This rib closes the inner end of a drone's removable right wing and holds what joins it to the fuselage. Annual need: 300, one per aircraft.

Datum: the trailing edge in the joint plane; x outboard, y aft, z up, in mm. The skins, of ASA lined with carbon cloth in epoxy, form a 12 % section of 302 chord, bonded round the rib.

- Tube, 26.4, at y −208, z 8; pin, 12, at y −88, z 7. Both are bonded in. The pin brings up to 244 N across its axis.
- Power plug, fixed, at y −126, z 8: flange 53 × 12.5, body 41.3 × 10.7, screws 47 apart along y, back of the flange at x 4.
- Toggle latch, 50 × 20, worked from above: floor at z 19, screws at y −167, x 21 and 35. It pulls inboard with 52 N.
- Metal edge guard in the top, y −139 to −69, 3 thick and 3 deep.
- Moulded fairing on the fuselage, which the rib meets in the joint plane: the stub of its sprue is at y −165, z 5. A 10 mm hole in it, at y −181, z 4, has room for the stub of the rib's sprue.

The next rib stands 56 outboard. The wing is used outdoors.

So many seats in one thin part, 300 times a year, call for injection moulding. ASA stands up to sun and rain and, once roughened, bonds well with epoxy to the carbon cloth that lines the skins.

The rib is a 1.2 mm web with a flange round it, 11 mm deep, which gives the skins a gluing face. Collars of the same depth hold the tube and the pin. At the pin, 244 N / (12 × 11 mm²) = 1.8 MPa, which ASA carries easily.

A box with two screw bosses seats the plug. A shallow bed in the top takes the edge guard flush with the skin. A 10 mm hole in the web clears the stub of the fairing's sprue.

The latch needs length, so a tub 22 mm wide inside runs outboard from the web to x 52, short of the next rib. A rib along the underside of its floor gives the two screws their grip.

Everything else has at least 0.5° of draft along the span, save the plug's two screw holes, whose short core pins are straight; so the mould opens that way. The latch's tub is cored by a slide from above, the side from which a hand reaches the lever.

The part in FreeCAD (millimetres):

```python
"""Right root rib.

x counts from the aircraft's middle: the joint plane lies at x = -132, and outboard is -x. y and z are the brief's.
The rib is drawn for the left wing, and mirrored at the end.
"""

import math
import FreeCAD as App
import Part
from FreeCAD import Vector

BOND = 0.1  # glue line
FAR = 400  # a cut that goes right through
MOULD_WALL, MOULD_FILLET, SCREW_BOSS, SCREW_GRIP = 1.2, 0.6, 4.2, 6  # wing fairings and root ribs are moulded ASA
SEAM = 0.3  # gap round a piece that stands in a window of a skin
PILOT = 1.7
PANEL_SKIN = 0.7
CHORD_POINTS = (0, 0.0125, 0.05, 0.1, 0.2, 0.3, 0.45, 0.6, 0.8, 1)
CLARK_Y = ((0, 1.9, 4.3, 6.1, 8.2, 8.9, 8.7, 7.4, 4.3, 0), (0, 1.5, 2.5, 2.9, 2.9, 2.6, 2.05, 1.49, 0.74, 0))  # percent of the chord, above and below
WING_ROOT = 132
WING_STATIONS = ((WING_ROOT, -302, 0), (1075, -226, 0))  # x, leading edge, trailing edge
OUTBOARD = App.Placement(Vector(0, 0, 0), App.Rotation(Vector(0, 1, 0), 90))
FLIP = App.Placement(Vector(0, 0, 0), App.Rotation(Vector(0, 1, 0), 180))

ROOT_PLATE = (-139, -69)  # y from and to
LATCH_X = 143
LATCH_Y = -167
LATCH_Z = 19
LATCH_POCKET = 22
LATCH_SCREWS = (10, 24)
POCKET_END = 41
DRAFT = 1
SCREW_RIB = (4.2, 5)
ROOT_PLATE_THICK, ROOT_PLATE_DEEP = 3.04, 3
FAIRING_GATE_AT = (-165, 5)  # y and z of the sprue of the fairing
GATE_RELIEF = 10
JOINER_AT = (-208, 8)
SLEEVE_D = 26.4
REAR_PIN_AT = (-88, 7)
REAR_PIN_D = 12
ROOT_PLUG_AT = (-126, 8)
ROOT_RIB = 11

# D-sub 9W4, shell size B of IEC 60807-3
CONNECTOR_FLANGE = (12.5, 53)  # width and length
CONNECTOR_BODY = (10.7, 41.3)
CONNECTOR_SCREWS = 47  # pitch of the screw holes
CONNECTOR_PLATE = 1  # the flange's thickness
CONNECTOR_SEAT = 4  # its seat's depth behind the joint


def pos(x, y, z=0):
    return App.Placement(Vector(x, y, z), App.Rotation())


def between(rows, at):
    """The row at a station, straight between its neighbours."""
    share = (at - rows[0][0]) / (rows[1][0] - rows[0][0])
    return tuple(a + (b - a) * share for a, b in zip(*rows))


def unit_flank(foil, side):
    """One side of an aerofoil of chord 1 in the XY plane; the parameter is the root of the distance from its nose."""
    points = [(u, side * h / 100) for u, h in zip(CHORD_POINTS, foil[side < 0])]
    rows = [(-x**0.5, x, -y) for x, y in points[:0:-1]] + [(x**0.5, x, y) for x, y in points]
    curve = Part.BSplineCurve()
    curve.interpolate(Points=[Vector(x, y, 0) for _, x, y in rows], Parameters=[float(row[0]) for row in rows])
    return curve


def flank_point(foil, station, side, share, grow=0):
    """The point at a share of the chord on the section's upper or lower side, moved out by grow."""
    x, front, back = station
    point, way = unit_flank(foil, side).getD1(share**0.5)
    out = Vector(0, -side * way.y, side * way.x) if share < 1 else Vector(0, 0, side)
    out.normalize()
    return Vector(x, front + point.x * (back - front), point.y * (back - front)) + out * grow


def flank(foil, station, side, grow=0, upto=1, spans=14):
    """That side as one curve, from the nose aft."""
    points = [flank_point(foil, station, side, upto * (k / spans) ** 2, grow) for k in range(spans + 1)]
    first = Vector(0, 0, points[1].z - points[0].z)
    last = (points[-1] * 3 - points[-2] * 4 + points[-3]) * 0.5

    # slopes at the points of the cubic spline with these end tangents
    rows = [(first, 0.0)]
    for k in range(1, spans):
        ahead, factor = rows[-1]
        factor = 1 / (4 - factor)
        rows.append((((points[k + 1] - points[k - 1]) * 3 - ahead) * factor, factor))
    ways = [last]
    for ahead, factor in reversed(rows):
        ways = [ahead - ways[0] * factor] + ways

    poles = [points[0], points[0] + ways[0] * (1 / 3)]
    for k in range(1, spans):
        poles.append((points[k] + ways[k] * (1 / 3)) * 2 - (points[k + 1] - ways[k + 1] * (1 / 3)))
    poles += [points[-1] - ways[-1] * (1 / 3), points[-1]]
    curve = Part.BSplineCurve()
    curve.buildFromPolesMultsKnots(poles, [4] + [1] * (spans - 1) + [4], [float(k) for k in range(spans + 1)], False, 3)
    return curve


def aerofoil(foil, station, grow, upto=1):
    """A closed section, cut off at a share of the chord."""
    upper, lower = (flank(foil, station, side, grow, upto) for side in (1, -1))
    back = Part.LineSegment(upper.EndPoint, lower.EndPoint)
    return Part.Wire([upper.toShape(), back.toShape(), lower.toShape()])


def post(places, diameter, low, high):
    """A cylinder from low to high on the z axis of each place."""
    posts = []
    for place in places:
        cylinder = Part.makeCylinder(diameter / 2, high - low, Vector(0, 0, low))
        posts.append(cylinder.transformed(place.toMatrix()))
    return posts


def rounded_rectangle(size, radius, z):
    x, y = size[0] / 2 - radius, size[1] / 2 - radius
    corners = ((x, y), (-x, y), (-x, -y), (x, -y))
    sides = (
        ((x, y + radius), (-x, y + radius)),
        ((-x - radius, y), (-x - radius, -y)),
        ((-x, -y - radius), (x, -y - radius)),
        ((x + radius, -y), (x + radius, y)),
    )
    edges = []
    for k, (corner, (start, end)) in enumerate(zip(corners, sides)):
        edges.append(Part.makeCircle(radius, Vector(*corner, z), Vector(0, 0, 1), 90 * k, 90 * k + 90))
        edges.append(Part.makeLine(Vector(*start, z), Vector(*end, z)))
    return Part.Wire(edges)


def drafted(place, size, low, high, radius, lean=DRAFT):
    """A moulded boss or pocket that narrows from one height on the z axis of a place to another."""
    fall = abs(high - low) * math.tan(math.radians(lean))
    if size[0] == size[1] == 2 * radius:
        way = Vector(0, 0, 1 if high > low else -1)
        solid = Part.makeCone(radius, radius - fall, abs(high - low), Vector(0, 0, low), way)
    else:
        end = rounded_rectangle([length - 2 * fall for length in size], radius - fall, high)
        solid = Part.makeLoft([rounded_rectangle(size, radius, low), end], True, True)
    return solid.transformed(place.toMatrix())


def connector_screws(joint):
    """Where a plug's screws bear; the joint's z points to the mating half."""
    return [joint * pos(0, way * CONNECTOR_SCREWS / 2, CONNECTOR_PLATE - CONNECTOR_SEAT) for way in (-1, 1)]


def drafted_post(place, diameter, low, high):
    """A moulded boss, or the pin that cores a hole."""
    return drafted(place, (diameter, diameter), low, high, diameter / 2)


def moulded_boss(joint, play):
    """The box round a plug's seat, and the bosses of its screws."""
    size = [length + 2 * (play + MOULD_FILLET / 2 + MOULD_WALL) for length in CONNECTOR_FLANGE]
    box = drafted(joint, size, 0, -CONNECTOR_SEAT - MOULD_WALL, 1 + MOULD_WALL)
    return [box] + [drafted_post(place, SCREW_BOSS, -1, -SCREW_GRIP) for place in connector_screws(joint)]


def moulded_seat(joint, play):
    """The steel that cores a plug's seat and the holes of its screws; it shuts flat on the other half."""
    size = [length + 2 * (play + BOND) + MOULD_FILLET for length in CONNECTOR_FLANGE]
    steel = drafted(joint, size, 1, -CONNECTOR_SEAT, 1 + MOULD_FILLET)
    floor = WING_ROOT + CONNECTOR_SEAT
    steel = steel.makeFillet(MOULD_FILLET, [e for e in steel.Edges if abs(e.CenterOfMass.x - floor) < 0.001])
    size = [length + 2 * (play + BOND) for length in CONNECTOR_BODY]
    body = drafted(joint, size, 1, -CONNECTOR_SEAT - MOULD_WALL, 1.5)
    return steel.multiFuse([body] + post(connector_screws(joint), PILOT, -SCREW_GRIP, 0)).removeSplitter()


def on_web(bosses, x):
    """Bosses that stand outboard on a web at x, each with a fillet round its foot."""
    slab = Part.makeBox(FAR / 10, 2 * FAR, 2 * FAR, Vector(x - FAR / 10, -FAR, -FAR))
    web = slab.multiFuse(bosses).removeSplitter()
    face = max((f for f in web.Faces if abs(f.CenterOfMass.x - x) < 0.001), key=lambda f: f.Area)
    feet = [edge for wire in face.Wires if wire.BoundBox.YLength < FAR for edge in wire.Edges]
    return web.makeFillet(MOULD_FILLET, feet)


JOINER = pos(0, *JOINER_AT) * OUTBOARD
REAR_PIN = pos(0, *REAR_PIN_AT) * OUTBOARD
FAIRING_GATE = pos(0, *FAIRING_GATE_AT) * OUTBOARD
ROOT_JOINT = pos(WING_ROOT, *ROOT_PLUG_AT) * OUTBOARD
LATCH = App.Placement(Vector(LATCH_X, LATCH_Y, LATCH_Z), App.Rotation(Vector(0, 0, 1), 90))  # its y points inboard


def root_plate_section(x, grow):
    station = WING_STATIONS[0]
    front, back = ROOT_PLATE
    top = []
    for y in (front - grow, (front + back) / 2, back + grow):
        share = (y - station[1]) / (station[2] - station[1])
        top.append(Vector(x, y, flank_point(CLARK_Y, station, 1, share).z + PANEL_SKIN + grow))
    down = Vector(0, 0, -ROOT_PLATE_DEEP - 2 * grow)
    sides = Part.makePolygon([top[2], top[2] + down, top[0] + down, top[0]])
    return Part.Wire([Part.Arc(*top).toShape()] + sides.Edges)


def latch_tub(start, end, screws):
    """The walls and the floor round a latch's pocket, from one x to another, with a rib under each row of screws."""
    floor = pos(0, LATCH_Y, LATCH_Z) * OUTBOARD
    tub = [drafted(floor * pos(MOULD_WALL + 0.5 - 15, 0), (30, LATCH_POCKET + 2 * MOULD_WALL + 0.5), start, end, 2, DRAFT / 2)]
    for y in screws:
        tub.append(drafted(floor * pos(SCREW_RIB[0] / 2 + 0.4, y), SCREW_RIB, start, end, 1, DRAFT / 2))
    return tub


def latch_pocket(start, end, radius, screws):
    """The steel that cores a latch's pocket from above, between two x, and the holes of its screws."""
    rise = 2 * LATCH_POCKET
    flare = 2 * rise * math.tan(math.radians(DRAFT))
    slide = drafted(pos((start + end) / 2, LATCH_Y, LATCH_Z), (end - start + flare, LATCH_POCKET + flare), rise, 0, radius + flare / 2)
    slide = slide.makeFillet(MOULD_FILLET, [e for e in slide.Edges if abs(e.CenterOfMass.z - LATCH_Z) < 0.001])
    return slide.multiFuse(post(screws, PILOT, -SCREW_GRIP, 0)).removeSplitter()


def root_section(x, at, grow, upto):
    """The wing's section at one x, drawn at another."""
    return aerofoil(CLARK_Y, (at, *between(WING_STATIONS, x)[1:]), grow, upto)


def root_rib_blank():
    """A flanged web with collars for the two tubes, a box for the plug and a tub for the latch; all of it narrows outboard."""
    root, end, taper = WING_ROOT, WING_ROOT + ROOT_RIB, ROOT_RIB * math.tan(math.radians(DRAFT))

    bosses = []
    for tube, diameter, web in ((JOINER, SLEEVE_D, pos(SLEEVE_D / 2, 0)), (REAR_PIN, REAR_PIN_D, pos(0, 0))):
        bosses.append(drafted_post(tube, diameter + 3.4, root, end + 2))
        bosses.append(drafted(tube * web, (2 * REAR_PIN_D, diameter / 2 + 1), root, end + 2, 1))
    bosses += moulded_boss(ROOT_JOINT * FLIP, SEAM)
    plate = App.Placement(Vector(0, sum(ROOT_PLATE) / 2, LATCH_Z + 1.5), App.Rotation(Vector(1, 0, 0), -5)) * OUTBOARD
    bosses.append(drafted(plate, (16, 74), root, root + ROOT_PLATE_THICK + MOULD_WALL, 1))
    bosses += latch_tub(root, end + 2, [0])

    floor = root + MOULD_WALL
    hollow = Part.makeLoft([root_section(end, floor, -BOND - MOULD_WALL - taper, 0.944), root_section(end, end + 1, -BOND - MOULD_WALL, 0.945)], True, True)
    hollow = hollow.makeFillet(MOULD_FILLET, [e for e in hollow.Edges if abs(e.CenterOfMass.x - floor) < 0.001])
    hollow = hollow.cut(on_web(bosses, floor))

    walls = latch_tub(root, LATCH_X + POCKET_END + 2 * MOULD_WALL, [0])
    tub = walls[0].multiFuse(walls[1:]).removeSplitter()
    radius = LATCH_POCKET / 2 + MOULD_WALL + SEAM
    tip = LATCH_X + POCKET_END + MOULD_WALL + 0.1
    low, high = LATCH_Y - radius, LATCH_Y + radius
    z = LATCH_Z - 10
    sides = Part.makePolygon([Vector(tip - radius, high, z), Vector(root - 10, high, z), Vector(root - 10, low, z), Vector(tip - radius, low, z)])
    nose = Part.Arc(Vector(tip - radius, low, z), Vector(tip, LATCH_Y, z), Vector(tip - radius, high, z))
    slot = Part.Face(Part.Wire(sides.Edges + [nose.toShape()])).extrude(Vector(0, 0, 30))
    skin = Part.makeLoft([root_section(x, x, PANEL_SKIN - fall, 1) for x, fall in ((root, 0), (root + 60, SEAM))], True, True)
    tub = tub.common(slot).common(skin)

    blank = Part.makeLoft([root_section(root, root, -BOND, 0.956), root_section(end, end, -BOND - taper / 2, 0.955)], True, True)
    return blank.cut(hollow).fuse(tub).removeSplitter()


def root_rib_holes():
    """What is cored from the root: the bores, the plug's seat and the bed of the root plate."""
    holes = []
    for tube, diameter in ((JOINER, SLEEVE_D), (REAR_PIN, REAR_PIN_D)):
        holes.append(drafted(tube, (diameter + 0.35,) * 2, WING_ROOT - 1, WING_ROOT + ROOT_RIB, (diameter + 0.35) / 2, DRAFT / 2))
    holes.append(drafted_post(FAIRING_GATE, GATE_RELIEF, WING_ROOT - 1, WING_ROOT + MOULD_WALL))
    holes.append(moulded_seat(ROOT_JOINT * FLIP, SEAM))
    holes.append(Part.makeLoft([root_plate_section(WING_ROOT + x, grow) for x, grow in ((-BOND, BOND + SEAM), (ROOT_PLATE_THICK + BOND, BOND))], True, True))
    return holes[0].multiFuse(holes[1:])


def lever_pocket():
    return latch_pocket(LATCH_X - POCKET_END, LATCH_X + POCKET_END, LATCH_POCKET / 2 - BOND, [LATCH * pos(0, -y) for y in LATCH_SCREWS])


def make_left_root_rib():
    """Closes the wing's root and carries the sleeve, the rear pin, the plug and the latch."""
    return root_rib_blank().cut(root_rib_holes()).cut(lever_pocket())


result = make_left_root_rib().mirror(Vector(0, 0, 0), Vector(1, 0, 0))
Part.show(result)
```
